- Two discs close the ends of a servo rotor: they back up the magnets endwise and give balancing putty a place to stick.
- 40,000 a year.
- Shaft seat: 22.02 mm, with a knurl whose crests rise 0.1 mm.
- Core: 38 mm across. Eight magnets on it reach 22 mm radius, with poles of alternating sign.
- The core's last sheet has four pegs, 2.02 mm thick and 0.25 mm high, at 15 mm radius, 90° apart.
- The finished rotor must pass through a stator bore of 45.4 mm.
- Speed 3,000 rpm; no torque passes through the disc.

Ordinary steel here would bridge neighbouring poles and steal flux at both ends, so the disc is 304 stainless. It carries little load, and 1 mm is enough to stamp flat and press on.

At 43.6 mm across, it covers the magnets to within 0.2 mm of their crowns and still clears the stator bore by 0.9 mm all round. The 22 mm bore bites on the knurl, so the disc needs no key.

Four 4 mm holes clear the pegs by about 1 mm, and the disc can be pressed on with only rough alignment. The other end of the core has no pegs, but the same disc fits there, so one compound die makes both in a single stroke for bore, holes and rim.

CAD program (CadQuery, mm):

```python
"""Rotor end disc."""

import cadquery as cq

INTERLOCK_D = 2
CORE_D = 38
CORE_BORE = 22
DISC_D, DISC_T = 43.6, 1  # the rotor's end discs, which carry the balance putty

result = (
    cq.Workplane("XY")
    .circle(DISC_D / 2)
    .circle(CORE_BORE / 2)
    .extrude(DISC_T)
    # room for the last sheet's pegs
    .cut(
        cq.Workplane("XY")
        .polarArray((CORE_D + CORE_BORE) / 4, 45, 360, 4)
        .circle(INTERLOCK_D)
        .extrude(DISC_T)
    )
)
```
